Operators run the machine from this front cover. It holds a 2 kg touch screen, a power button and a USB socket, and is pressed with a finger all day.

Datum is the cover's centre, seen from the front. The opening is 449 mm wide. The cover below ends at y -164.8, and the frame begins at y 165.7. Vertical ledges behind both ends reach 18 mm into the opening, with M4 threads at x ±216, y ±157.2.

- Screen: its body is 315 x 210 mm, centred at (0, 18.7); its front rim is 330 x 225 mm, and its own clamps hold it from behind.
- Button: M19 thread at (0, -128.8).
- USB socket: 23.6 mm body at (149.5, -128.8), with M3 screws at (-12, -9.5) and (12, 9.5) from its centre.

The cabinet behind the cover holds 220 V wiring, and the cover is earthed through its four corner screws.

Forty are needed each year, for dry rooms.

The large window weakens the cover just where it is pressed, so the metal round it has to stay stiff. I use 1.21 mm DC01, laser cut, folded and powder coated. The laser cuts the window and the small holes in one setting, so they line up.

The window is 316 x 211 mm: 0.5 mm of play round the screen's body, and 7 mm hidden under its rim. It leaves 65 mm of sheet at each side and 40 mm above. The upper and lower edges fold back 14 mm as stiffeners. They are 406 mm long, so they pass between the ledges with 3.5 mm to spare at each end.

The face is 446 x 328.4 mm. The button gets a 19.3 mm hole, the USB socket a 24 mm hole and two of 3.4 mm. Four 4.5 mm holes take the M4 screws at the corners. Their seats are masked 10 mm across before coating, so that the 8 mm screw heads bear on bare steel, even off centre, and earth the cover.

The model, in build123d:

```python
"""Screen panel."""

from build123d import *

Y = Vector(0, 1, 0)
Z = Vector(0, 0, 1)
ORIGIN = Vector(0, 0, 0)
UP = (Align.CENTER, Align.CENTER, Align.MIN)
CUT = Mode.SUBTRACT
SIDES = (-1, 1)
CLEAR = {3: 3.4, 4: 4.5, 5: 5.5, 6: 6.6}
WIDTH = 1130
HEIGHT = 1250
BAY_W = 605
FRAME_Z = 95
TUBE = 38
PANEL_T = 1.21
TAB_T = 4.76
SILL_Z = FRAME_Z + TUBE
EAVE_Z = HEIGHT - TUBE
TOWER_OPEN = WIDTH - BAY_W - 2 * TUBE
TOWER_X = (BAY_W + WIDTH) / 2
GAP = 1.5
PANEL_FOLD = 14
TAB = 20
FRONT_BACK = 15
FRONT_SCREW_IN = 7
STRIP_Z, STRIP_H, STRIP_GAP = 840, 83, 0.6
SCREEN_Z = 1065
SCREEN_CUT = (316, 211)
BUTTON_Z, USB_X, USB_HOLES = 917.5, 1017, [(-12, -9.5), (12, 9.5)]


def place(origin, z=Z, x=None):
    """A place whose z and x axes point as given."""
    return Plane(origin, x_dir=x, z_dir=z).location


def on_wall(origin, outward):
    """A place on an upright face: z outward, y up."""
    return place(origin, outward, Z.cross(outward))


def seen_from(where, point):
    """A point of the machine in the coordinates of a place."""
    return Plane(where).to_local_coords(Vector(point))


def spot(where, x=0, y=0, z=0):
    """A point of a place in the coordinates of the machine."""
    return (where * Pos(x, y, z)).position


def block(xs, ys, zs, mode=Mode.ADD):
    with Locations((min(xs), min(ys), min(zs))):
        Box(*(abs(b - a) for a, b in (xs, ys, zs)), align=Align.MIN, mode=mode)


def rod(d, length, way, *starts, mode=Mode.ADD):
    with Locations(*[place(start, way) for start in starts or [ORIGIN]]):
        Cylinder(d / 2, length, align=UP, mode=mode)


def drill(d, depth, way, *starts):
    rod(d, depth, way, *starts, mode=CUT)


def slab(w, h, r, z0, z1, mode=Mode.ADD, at=(0, 0)):
    """A rectangle with round corners, from z0 to z1."""
    with BuildSketch(Plane.XY.offset(z0)) as outline:
        with Locations(at):
            RectangleRounded(w, h, r)
    extrude(outline.sketch, z1 - z0, mode=mode)


def folded(plane, points, t, wide):
    """Sheet whose middle runs through the points, bent to an inside radius of one thickness."""
    with BuildSketch(plane) as section:
        with BuildLine():
            FilletPolyline(*points, radius=1.5 * t)
        trace(line_width=t)
    extrude(section.sketch, wide / 2, dir=plane.z_dir, both=True)


def tray(w, h, t, fold, ear=0, turns=(0, 90, 180, 270)):
    """A panel with its face on z = 0 and its edges folded back; ears are flat corners that take the screws."""
    root = 2.5 * t
    if ear:
        slab(w, h, 1, -t, 0)
    else:
        block((root - w / 2, w / 2 - root), (root - h / 2, h / 2 - root), (-t, 0))
    for turn in turns:
        along, out = (w, h / 2) if turn % 180 == 0 else (h, w / 2)
        length = along - 2 * (ear or root)
        if ear:
            with Locations(Rot(0, 0, turn) * Pos(0, out, 0)):
                Box(length + 2 * t, 2 * root, 4 * t, mode=CUT)  # bend reliefs
        folded(Plane.YZ.rotated((0, 0, turn)), [(out - root, -t / 2), (out - t / 2, -t / 2), (out - t / 2, -fold)], t, length)


FRONT_W = TOWER_OPEN - 2 * GAP
FRONTS = {  # lower edge, upper edge, rows of screws
    "Lower front panel-1": (SILL_Z + GAP, STRIP_Z - STRIP_H / 2 - STRIP_GAP, 3),
    "Name strip-1": (STRIP_Z - STRIP_H / 2, STRIP_Z + STRIP_H / 2, 2),
    "Screen panel-1": (STRIP_Z + STRIP_H / 2 + STRIP_GAP, EAVE_Z - GAP, 2),
}
FRONT_AT = {name: on_wall((TOWER_X, FRONT_BACK, (z0 + z1) / 2), -Y) for name, (z0, z1, _) in FRONTS.items()}
FRONT_SCREWS = [(name, Vector(TOWER_X + side * (FRONT_W / 2 - FRONT_SCREW_IN), FRONT_BACK, z0 + FRONT_SCREW_IN + row * (z1 - z0 - 2 * FRONT_SCREW_IN) / (rows - 1)))
                for name, (z0, z1, rows) in FRONTS.items() for row in range(rows) for side in SIDES]
BUTTON_AT = on_wall((TOWER_X, FRONT_BACK, BUTTON_Z), -Y)
USB_AT = on_wall((USB_X, FRONT_BACK, BUTTON_Z), -Y)


def pierce(where, d, *points):
    """Holes through a panel at points of the machine."""
    drill(d, TAB_T, -Z, *[seen_from(where, point) for point in points])


def front_panel(name):
    z0, z1, _ = FRONTS[name]
    tray(FRONT_W, z1 - z0, PANEL_T, PANEL_FOLD, ear=TAB, turns=(0, 180))
    pierce(FRONT_AT[name], CLEAR[4], *[screw for owner, screw in FRONT_SCREWS if owner == name])


where = FRONT_AT["Screen panel-1"]
with BuildPart() as panel:
    front_panel("Screen panel-1")
    slab(*SCREEN_CUT, 1, -PANEL_T, 0, CUT, (0, SCREEN_Z - where.position.Z))
    pierce(where, 19.3, BUTTON_AT.position)
    pierce(where, 24, USB_AT.position)  # D-size panel socket
    pierce(where, CLEAR[3], *[spot(USB_AT, *hole) for hole in USB_HOLES])

result = panel.part
```
